To cast a gel, each end of an open tray is shut by a removable gate, pushed down by hand and drawn up again once the gel has set. The tray is 200 mm wide inside and 28.5 mm high, with a flat floor. Its sides have vertical guides 6.4 mm wide and 5 mm deep, with a 45° ramp of 3.4 mm at the foot. Sealing is by a 4 mm silicone sponge cord carried on the gate, down both ends and along the foot. The cord should be squeezed 25 to 40% in the guides, but only about 10% on the floor at rest, so that it does not lift the gate. Agarose arrives at 60 °C; about 25 N seats the gate. 800 a year.

A plate with its cord sunk in the edge does the job. I use acrylic faced to 6 mm: cast sheet can stray by a tenth of its thickness, and 6.35 mm sheet could then jam in a 6.4 mm guide.

The groove is 3 mm wide, so it pinches the 4 mm cord and leaves 1.5 mm of acrylic on each side. Its depth sets the squeeze: 1.3 mm (33%) against the guides and 0.4 mm (10%) on the floor. The cord stands 1 mm proud of the foot, so the gate rests 0.6 mm above the floor and a thin cord still seals before the gate bottoms.

The gate is 209.5 mm wide, 0.25 mm short of each guide's bottom. Its ends are arcs of one circle, so a gate that cocks does not grow wider and cannot wedge. The lower corners are rounded to 7 mm, which takes the cord round and clears the ramps.

The part in CadQuery (millimetres):

```python
"""Gate. The cord lies in a groove in its edge. Its ends are arcs of one circle, so that it cannot wedge when it cocks."""

import math

import cadquery as cq

GEL_W = 200
SIDE_H = 28.5
GATE_T = 6
GUIDE_DEPTH = 5
GATE_L, GATE_H, GATE_R = GEL_W + 2 * GUIDE_DEPTH - 0.5, SIDE_H, 7
CORD_D, CORD_GROOVE_W, CORD_BEND = 4, 3, 3.6      # sponge, half of it gas, so it may fill its groove
END_SQUEEZE, FLOOR_SQUEEZE = 1.3, 0.4
CORD_PROUD = 1                            # of the gate's foot, so that even a thin cord seals before the gate bottoms
GATE_SINK = CORD_PROUD - FLOOR_SQUEEZE    # the gate rests on its cord, this far above the floor
CORD_X, CORD_Y = GEL_W / 2 + GUIDE_DEPTH + END_SQUEEZE - CORD_D / 2, CORD_D / 2 - FLOOR_SQUEEZE
LOW = (True, False, False)


def cord_groove():
    """Down one end of the gate, along its lower edge and up the other end."""
    outer_x, outer_y = CORD_X + CORD_D / 2, CORD_Y - CORD_D / 2
    inner_x, inner_y = CORD_X - CORD_D / 2, CORD_Y + CORD_D / 2
    z = (GATE_T - CORD_GROOVE_W) / 2
    core = (
        cq.Workplane("XY", origin=(0, inner_y, z))
        .box(2 * inner_x, GATE_H - inner_y, CORD_GROOVE_W, centered=LOW)
        .edges("|Z").edges("<Y")
        .fillet(CORD_BEND - CORD_D / 2)
    )
    return (
        cq.Workplane("XY", origin=(0, outer_y, z))
        .box(2 * outer_x, GATE_H - outer_y, CORD_GROOVE_W, centered=LOW)
        .cut(core)
    )


mid_y = (GATE_H + GATE_R) / 2             # centre of the circle of the ends
foot_x = math.sqrt((GATE_L / 2) ** 2 - (mid_y - GATE_SINK) ** 2)
top_x = math.sqrt((GATE_L / 2) ** 2 - (GATE_H - mid_y) ** 2)

gate = (
    cq.Workplane("XY")
    .moveTo(-foot_x, GATE_SINK)
    .lineTo(foot_x, GATE_SINK)
    .threePointArc((GATE_L / 2, mid_y), (top_x, GATE_H))
    .lineTo(-top_x, GATE_H)
    .threePointArc((-GATE_L / 2, mid_y), (-foot_x, GATE_SINK))
    .close()
    .extrude(GATE_T)
    .edges("|Z").edges("<Y")
    .fillet(GATE_R)
    .cut(cord_groove())
)

result = gate
```
